- Upper deck of a quadcopter, over the boards and round the camera.
- Datum: aircraft centre, x forward, y left, in mm.
- It rests on four 6 mm posts with M3 threads, at (41.18, ±12.71) and (−40.19, ±5.78).
- A 14 mm cube camera pivots at x 35.4, y 0, 9 below the deck's underside, and tilts up 30°.
- An aerial socket passes through at (−32.3, 0): 6.35 barrel (1/4 inch thread), 10.5 washer. Deck and guard together may be 5 thick there; the guard takes 1.5.
- The soft guard lies on top from x 26.3 to −43.7, up to 25 wide. A landing puts 50 N down through it at x −22.5.
- Propellers may turn level with the deck, in circles of 64.8 radius about (±78, ±74).
- Must not conduct. 500 needed each year.

Tilted 30°, the camera's upper corner rises 7 × (cos 30° + sin 30°) = 9.6 mm above its pivot, and the deck is only 9 mm up. The front is therefore a fork, 14.6 mm wide, which leaves 0.3 mm each side of the camera.

I rout the deck from 2.5 mm phenolic laminate, which insulates and keeps the socket's stack at 4 mm. The landing load acts 17.7 mm from the rear posts on an 81.4 mm span: 50 × 17.7 × 63.7 / 81.4 = 692 N mm. Over 18 mm of width that is 37 MPa, against about 100.

The prongs end in rounded lugs about the front posts. These are the deck's closest points to the propellers, at 2.9 mm, so they stay small. Two windows lighten the front between the fork and the guard's edge. The deck narrows toward the tail, with the 6.5 mm socket hole just ahead of the rear posts.

The model, in FreeCAD:

```python
"""Top plate."""

import math
import FreeCAD as App
import Part
from FreeCAD import Vector

MOTOR_X, MOTOR_Y = 78, 74
# way, angle, reach: toward +x or -x; arm to long axis; motor to press nut
FRONT = (1, 59, 58.5)
REAR = (-1, 61, 65)
CLAMP_PITCH = 13  # press nut to standoff, along the arm
TOP_T = 2.5
PLATE_CHAMFER = 0.3
LEAD_IN = 0.3  # at both mouths of each clamp hole
M3_CLEAR = 3.2
CAMERA_W, CAMERA_PLAY = 14, 0.3  # nano camera, and its play on each side in the top plate's fork; the 19 mm size needs taller standoffs and other brackets
FORK_Y = CAMERA_W / 2 + CAMERA_PLAY
TOP_EDGE = [(27.2, FORK_Y, 7.2), (41, FORK_Y, 9), (46.5, 12.5, 3.8), (42, 17.2, 4), (36, 16, 10), (12, 15.2, 120), (-21, 8.7, 60)]
TAB_EDGE = [(-40.5, 10, 3), (-44.6, 6, 3), (-40.6, 0, 4.5)]
WINDOW = [(16.5, 11, 1.2), (32, 11, 1.2), (26.2, 7.3, 10), (24, 3.5, 1.2)]  # its front edge follows the fork, and its rear edge the guard
ANTENNA_X, ANTENNA_D = -32.3, 6.5  # SMA bulkhead socket with the 11 mm barrel


def on_frame(end, along):
    """A point of that end's left arm, in the frame's plan."""
    way, angle, _ = end
    c, s = math.cos(math.radians(angle)), math.sin(math.radians(angle))
    return way * (MOTOR_X + along * c), MOTOR_Y + along * s


def both_sides(*points):
    return [(x, side * y) for x, y in points for side in (1, -1)]


def post_points(*ends):
    return both_sides(*(on_frame(end, -end[2] - CLAMP_PITCH) for end in ends))


def mirrored(corners):
    """The left half's corners, followed by the right half's."""
    return corners + [(x, -y, r) for x, y, r in reversed(corners) if abs(y) > 1e-6]


def rounded(corners):
    """A face through corners (x, y, radius)."""
    arcs = []
    for i, (x, y, radius) in enumerate(corners):
        corner = Vector(x, y, 0)
        before = (Vector(*corners[i - 1][:2], 0) - corner).normalize()
        after = (Vector(*corners[(i + 1) % len(corners)][:2], 0) - corner).normalize()
        half = before.getAngle(after) / 2
        setback = radius / math.tan(half)
        middle = (before + after).normalize() * (radius / math.sin(half) - radius)
        arcs.append((corner + before * setback, corner + middle, corner + after * setback))
    edges = []
    for i, (start, middle, end) in enumerate(arcs):
        edges.append(Part.LineSegment(arcs[i - 1][2], start).toShape())
        edges.append(Part.Arc(start, middle, end).toShape())
    return Part.Face(Part.Wire(edges))


def rims(plate):
    """The outer edges of a plate's two faces."""
    return [e for e in plate.Edges if e.BoundBox.ZLength < TOP_T / 2]


def clamp_holes(points, d, thickness):
    """Through holes with a lead-in at each mouth, as tools to take from a plate."""
    holes = []
    for x, y in points:
        hole = Part.makeCylinder(d / 2, thickness, Vector(x, y, 0))
        holes.append(hole.multiFuse([
            Part.makeCone(d / 2 + LEAD_IN, d / 2, LEAD_IN, Vector(x, y, 0)),
            Part.makeCone(d / 2 + LEAD_IN, d / 2, LEAD_IN, Vector(x, y, thickness), Vector(0, 0, -1)),
        ]))
    return holes


def top_outline():
    return rounded(mirrored(TOP_EDGE + TAB_EDGE))


def top_windows():
    return [rounded([(x, side * y, r) for x, y, r in WINDOW]) for side in (1, -1)]


part = top_outline().extrude(Vector(0, 0, TOP_T))
part = part.makeChamfer(PLATE_CHAMFER, rims(part))
for window in top_windows():
    part = part.cut(window.extrude(Vector(0, 0, TOP_T)))
part = part.cut(Part.makeCylinder(ANTENNA_D / 2, TOP_T, Vector(ANTENNA_X, 0, 0)))
for hole in clamp_holes(post_points(FRONT, REAR), M3_CLEAR, TOP_T):
    part = part.cut(hole)

result = part
Part.show(result)
```
